- Roofs the gap between the bowed end wall of a driverless carrier and the skirt of its lifting deck, so that dust and dropped parts stay out of the electrics.
- Datum: the vehicle's centre and the floor.
- End wall: painted 1.5 mm mild steel sheet, with its top edge 308 up. Its inner face is 557 wide, bows at R798.5 to 423.5 ahead of the centre, and has R58.5 corners.
- Skirt: a straight face across the vehicle, 335 ahead, which moves 50 mm up and down and must never be touched.
- The wall's upper edge is otherwise free, and the cap should hold its shape.
- No load but its own weight. 400 a year, two per vehicle.

This can stay flat. A segment of sheet that fills the wall's inner outline closes the gap, and its curved edge also serves as a gauge: the rolled wall is pulled against it before welding and keeps that curve.

For that the edge has to be true, so it is cut by laser to the wall's inner outline: R798.5 along the bow and R58.5 at the corners. I use the wall's own material and thickness, 1.5 mm DC01. Equal sheets heat alike under short weld stitches, and they take the same paint.

The straight edge lies 338 ahead of the centre, 3 mm from the skirt, which covers the skirt's small sideways play. The cap is then 556 wide and 85 deep at the middle. It has no holes or folds.

CAD program (OpenSCAD, mm):

```openscad
// Cover cap. Drawn about the vehicle's centre, with ahead toward -y; z = 0 is its underside, 306.5 above the floor.

$fn = 720;

SKIN = 1.52;
HALF_W = 280;
HALF_L = 425;
BOW_R = 800;
CORNER_R = 60;
SKIRT_Y = 335;

// The body's outline: straight flanks, bowed ends and round corners.
module plan(inset = 0) {
    offset(r = CORNER_R - inset)
        intersection() {
            translate([0, HALF_L - BOW_R]) circle(BOW_R - CORNER_R);
            translate([0, BOW_R - HALF_L]) circle(BOW_R - CORNER_R);
            square([2 * (HALF_W - CORNER_R), 2 * BOW_R], center = true);
        }
}

// The corners of all that lies ahead of -y, toward the end wall.
function beyond(y, half = 2 * HALF_W) =
    [[-half, -y], [-half, -2 * HALF_L], [half, -2 * HALF_L], [half, -y]];

CAP_Y = SKIRT_Y + 3;

linear_extrude(SKIN)
    intersection() {
        plan(SKIN);
        polygon(beyond(CAP_Y));
    }
```
